- Carries a hand pipette's motor, takes the screw-on lower unit and guides the feed screw. Datum: screw axis, z up from the lower unit's stop face.
- Lower unit: M14 × 1 socket reaching up to z 6; its 10.7 mm pilot enters the bracket.
- Motor: seat at z 38.3, pilot 6 × 1.5 mm, 2.2 mm screws from below at x ±10.
- Slider: 9.9 mm disc with two side slots 1.9 mm wide, running from z 13.8 to its stop at 36.8; 2.3 N·mm must not turn it. The cup below the disc is 7.8 mm across, and the slots reach in to it.
- Ejector: 3 mm rod 10.5 mm in front. Its collar, 15.1 mm in bore, slides round the bracket and stops at z 27.8; its 4.6 mm spring stands at z 38.3.
- Housing: four 1 mm ribs at x ±5, notched for z 36.7 to 38.4 between y ±8 and ±10.3.
- Load: 50 N upward from fitting tips.
- 20,000 a year.

Motor, thread and slider must share one axis, so a single moulding in glass-filled nylon carries all three.

The tube's flat end takes the tip-fitting force on a ring 10.9 to 12.8 mm across: 50 / 35 = 1.4 MPa. A plate 1.5 mm thick, matching the motor's pilot, passes it to the housing's ribs: 50 / (4 × 2.2 × 1) = 5.7 MPa.

Two ribs in the bore keep the slider from turning. They are 1.3 mm wide at the foot and 1.8 mm at the plate, so that the core draws out downward. The play in the slider's slots therefore falls from 0.6 to about 0.2 mm on the way up. The bore narrows from 10.9 to 10.2 mm for the same core. The plate's underside is the slider's upper stop.

A boss in front guides the rod over 10.5 mm. Its lower end stops the collar, and its top seats the spring. Two slides in the mould form the outside thread.

CAD program (CadQuery, mm):

```python
"""Motor bracket, drawn in the pipette's coordinates: the brief's z 0 lies at Z = 80.2 (TUBE_Z), and the front is toward -Y."""

import math

import cadquery as cq

DRAFT = 0.6
CLEAR_D = 2.5
UNDER_HOME = 3.5
FLOOR_Z = 45.5
PISTON_L = 44.5
HOME_Z = FLOOR_Z + UNDER_HOME
CONE_TOP = 77.5
BUSH_FLANGE = 2.7
THREAD_D = 14
THREAD_TOP = 87.5
NOSE = 1.4
LEAD_IN = 0.6
TUBE_Z, PLATE_Z, PLATE_T, PLATE_R, PLATE_Y = CONE_TOP + BUSH_FLANGE, 117, 1.5, 12, 10.2
MOTOR_Z = PLATE_Z + PLATE_T
EAR_X = 10
MOTOR_PILOT = 6
COUPLING = (6, 4)
CUP_R = 3.9
SLIDER_Z = HOME_Z + PISTON_L + COUPLING[1]
ROD_D = 3
ROD_Y = -10.5
COLLAR_TOP = 108


def spin(*profile):
    """Revolves an outline of (r, z) about Z."""
    return cq.Workplane("XZ").polyline(profile).close().revolve(360, (0, 0, 0), (0, 1, 0))


r, ribs_z = THREAD_D / 2, SLIDER_Z - UNDER_HOME

tube = spin(
    (0, TUBE_Z),
    (r - LEAD_IN, TUBE_Z),
    (r - LEAD_IN, TUBE_Z + NOSE - LEAD_IN),
    (r, TUBE_Z + NOSE),
    (r, THREAD_TOP),
    (r + 0.3, PLATE_Z),
    (0, PLATE_Z),
)

plate_outline = (
    cq.Sketch()
    .circle(PLATE_R + 0.2)
    .rect(2 * PLATE_R + 2, 2 * PLATE_Y, mode="i")
    .push([(0, ROD_Y)])
    .circle(3.2)
    .reset()
    .clean()
)
plate = cq.Workplane("XY", origin=(0, 0, PLATE_Z)).placeSketch(plate_outline).extrude(PLATE_T)

collar_outline = (
    cq.Sketch()
    .push([(0, ROD_Y)])
    .circle(2.7)
    .reset()
    .push([(0, -r - 0.5)])
    .rect(1.6, 2)
    .reset()
    .clean()
)
collar = (
    cq.Workplane("XY", origin=(0, 0, COLLAR_TOP))
    .placeSketch(collar_outline)
    .extrude(PLATE_Z - COLLAR_TOP, taper=-DRAFT)
)

bore = spin(
    (0, TUBE_Z),
    (5.45, TUBE_Z),
    (5.1, PLATE_Z),
    (MOTOR_PILOT / 2 + 0.03, PLATE_Z),
    (MOTOR_PILOT / 2 + 0.03, MOTOR_Z),
    (0, MOTOR_Z),
)

rib_h = PLATE_Z - ribs_z
widening = 2 * rib_h * math.tan(math.radians(DRAFT))
rib = (
    cq.Workplane("XY", origin=(CUP_R + 1.4, 0, ribs_z))
    .rect(2, 1.3)
    .workplane(offset=rib_h)
    .rect(2 + widening, 1.3 + widening)
    .loft(ruled=True)
)

rod_hole = cq.Workplane(
    obj=cq.Solid.makeCone(
        ROD_D / 2 + 0.26,
        ROD_D / 2 + 0.12,
        MOTOR_Z - COLLAR_TOP,
        pnt=cq.Vector(0, ROD_Y, COLLAR_TOP),
    )
)

ear_holes = (
    cq.Workplane("XY", origin=(0, 0, PLATE_Z))
    .pushPoints([(-EAR_X, 0), (EAR_X, 0)])
    .circle(CLEAR_D / 2)
    .extrude(PLATE_T)
)

result = (
    tube.union(plate)
    .union(collar)
    .cut(bore)
    .union(rib)
    .union(rib.mirror("YZ"))
    .cut(rod_hole)
    .cut(ear_holes)
)
```
